Job: the visible cover of a breather in a carrier's lower front, 24 a year.

The front is bowed, with an outer radius of 9400 mm. It has an opening of 926 x 172 mm with 28 mm corners. Take the opening's centre as datum. Behind it, 4 mm in from the outer face, lies a backing sheet with six 11 mm breather holes, all at mid-height, at ±63, ±189 and ±315 mm. They tend to clog with mud, so someone must be able to clean them from outside with a finger or brush. The cover is carried by the backing sheet and should lie flush with the front. It gets rain, grit and the pressure washer.

To lie flush, the cover has to be as thick as the 4 mm step to the backing sheet and follow the same bow. So it is 4 mm S235, laser-cut flat and rolled to 9400 mm, then welded to the sheet. Bare S235 would rust in the rain, so after welding the seams round its edge and in its holes are sealed, and it is painted with the front.

It measures 910 x 156 mm with 20 mm corners. That leaves an even 8 mm gap in the opening, and neither edge needs fitting.

Each breather gets its own 64 mm hole, centred on it. There is 26 mm of free room round the 11 mm breather, enough for a finger or a brush, and at only 4 mm deep the hole can be washed out. Between the holes 62 mm of plate remains, and 46 mm above and below, so the blank keeps its shape in the rolls.

The part in FreeCAD (millimetres):

```python
"""Vent plate.

x runs across, z up, and the outer face looks to -y. The opening's centre, on the outer face, lies at (0, -2995, 548).
"""

import FreeCAD as App
import Part
from FreeCAD import Vector

SKIRT_Z = 335
SKIN = 4
BOW_R = 9400
NOSE_TIP = 2995
NOSE_Z = 690
VENT_Z = 548
VENT_W = 910
VENT_H = 156
VENT_D = 64
VENT_PITCH = 126


def bow_shell(tip, inset, low, high, half_angle, middle=0):
    """A plate rolled to the bow, its outer face inset behind the skin's."""
    outer = inset - tip
    inner = outer + SKIN
    section = Part.Face(Part.makePolygon([
        Vector(0, outer, low),
        Vector(0, inner, low),
        Vector(0, inner, high),
        Vector(0, outer, high),
        Vector(0, outer, low),
    ]))
    centre = Vector(0, BOW_R - tip, 0)
    axis = Vector(0, 0, 1)
    section.rotate(centre, axis, middle - half_angle)
    return section.revolve(centre, axis, 2 * half_angle)


VENT_HOLES = [((i - 2.5) * VENT_PITCH, VENT_Z) for i in range(6)]

back = -NOSE_TIP - 40
block = Part.makeBox(VENT_W, 80, VENT_H, Vector(-VENT_W / 2, back, VENT_Z - VENT_H / 2))
corners = [e for e in block.Edges if e.BoundBox.YLength > 1]
block = block.makeFillet(20, corners)
holes = [Part.makeCylinder(VENT_D / 2, 80, Vector(x, back, z), Vector(0, 1, 0)) for x, z in VENT_HOLES]

piece = bow_shell(NOSE_TIP, 0, SKIRT_Z, NOSE_Z, 3)
piece = piece.common(block).cut(holes)

result = piece.removeSplitter()
Part.show(result)
```
